Design the part that holds a microscope eyepiece's lenses and closes its body. Heights are from the body's rim.

- Lenses: a stack 25.95 mm across (+0/-0.02), its flat top at +5.1 and its lower face at -17.6. Light is 18 mm wide at the top.
- A threaded ring, male M27 x 0.5 and 3 high, clamps the stack from below with 18 N.
- Body: 35 mm outside; 31.99 mm bore to -17, then female M31 x 0.75 to -21.5; floor at -23. The rim sets the lens height.
- Rubber eye ring on top: bore 31.2 mm for its lowest 1.5, then 32.2 for 2.5, under a 1 mm flange. Fingers turn the cell through it with up to 400 N mm.
- Opened by hand for dusting, in few turns.
- Black inside; top wiped with ethanol.
- 30 g at most; 5 to 40 °C.
- 10,000 pieces yearly.

Everything here serves lens position, so one 26 mm bore centres the whole stack, with 0.04 to 0.06 mm of play after anodising. The eye lens lies on a flat seat that reaches in to a 19.4 mm lip. That clears the 18 mm of light and leaves no crevice beside the glass.

Outside, a 31.92 mm sleeve 15.5 mm long squares the cell in the body before the thread starts. The M31 x 0.75 thread is 4 mm long and frees in 5.3 turns. The 35 mm collar lands on the rim and sets the height.

The head is 33 mm across above a 32 mm groove 1.5 mm wide, so the rubber ring is stretched by 0.8 mm and its bead is caught. A straight knurl, called for but not drawn tooth by tooth, keys the rubber against turning.

Aluminium 6061-T6 keeps it to about 23 g. It is turned from tube, with all locating faces in one chucking, and black anodised.

The model, in CadQuery:

```python
"""Lens cell. Its origin is the middle of the collar's underside."""

import cadquery as cq

EDGE = 0.3  # broken edges
LEAD_IN = 0.5
METAL_FIT = 0.08
FINE_PITCH = 0.5  # of the retainer, the threaded ring that clamps the lenses
BODY_D = 35
SEAM_CHAMFER = 0.6
GUIDE_D = 32
CELL_THREAD, CELL_PITCH, CELL_THREAD_L = 31, 0.75, 4
CELL_RELIEF = 2 * CELL_PITCH
UNDERCUT = 0.2  # of the inside thread reliefs, on the diameter
SLEEVE_D, SLEEVE_L = GUIDE_D - METAL_FIT, 21
NECK_D = 29.8  # relief behind the cell's thread
COLLAR_H = 3.8
HEAD_D, HEAD_H = 33, 4  # carries the eye ring, and has a straight knurl that keys the rubber
GROOVE_D, GROOVE_W = 32, 1.5  # takes the eye ring's bead
MOUTH_D, MOUTH_L, MOUTH_EDGE = 20, 2, 0.2
LIP_D = 19.4
SEAT_DEPTH = 2.7
LENS_BORE = 26
RETAINER_THREAD, RETAINER_THREAD_L = 27, 3
RETAINER_RELIEF = 2 * FINE_PITCH
CELL_TOP = COLLAR_H + HEAD_H  # over the seam


def cylinder(d, z, length):
    """A cylinder of diameter d that runs from height z, down if length is negative."""
    return cq.Workplane("XY", origin=(0, 0, z)).circle(d / 2).extrude(length)


def rim(body, d, z):
    """The round edge of diameter d at height z."""
    return body.edges("%CIRCLE").filter(
        lambda e: abs(2 * e.radius() - d) < 0.01 and abs(e.Center().z - z) < 0.01
    )


thread_top = CELL_THREAD_L - SLEEVE_L
cell = (
    cylinder(BODY_D, 0, COLLAR_H)
    .union(cylinder(SLEEVE_D, 0, thread_top + CELL_RELIEF))
    .union(cylinder(NECK_D, 0, -SLEEVE_L))
    .union(cylinder(CELL_THREAD, thread_top, -CELL_THREAD_L))
    .union(cylinder(GROOVE_D, COLLAR_H, GROOVE_W))
    .union(cylinder(HEAD_D, CELL_TOP, GROOVE_W - HEAD_H))
)
cell = cell.faces(">Z").workplane().cboreHole(LIP_D, MOUTH_D, MOUTH_L)
cell = cell.faces(">Z").workplane(offset=-MOUTH_L).cskHole(LIP_D, MOUTH_D, 90)
cell = (
    cell.cut(cylinder(LENS_BORE, -SLEEVE_L, SLEEVE_L + CELL_TOP - SEAT_DEPTH))
    .cut(cylinder(RETAINER_THREAD, -SLEEVE_L, RETAINER_THREAD_L))
    .cut(cylinder(RETAINER_THREAD + UNDERCUT, RETAINER_THREAD_L - SLEEVE_L, RETAINER_RELIEF))
)
cell = rim(cell, BODY_D, 0).chamfer(SEAM_CHAMFER)
cell = rim(cell, MOUTH_D, CELL_TOP).chamfer(MOUTH_EDGE)
cell = rim(cell, HEAD_D, CELL_TOP).chamfer(LEAD_IN)
cell = rim(cell, CELL_THREAD, -SLEEVE_L).chamfer(LEAD_IN)
cell = rim(cell, SLEEVE_D, thread_top + CELL_RELIEF).chamfer(EDGE)
cell = rim(cell, LENS_BORE, RETAINER_THREAD_L + RETAINER_RELIEF - SLEEVE_L).chamfer(EDGE)

result = cell
```
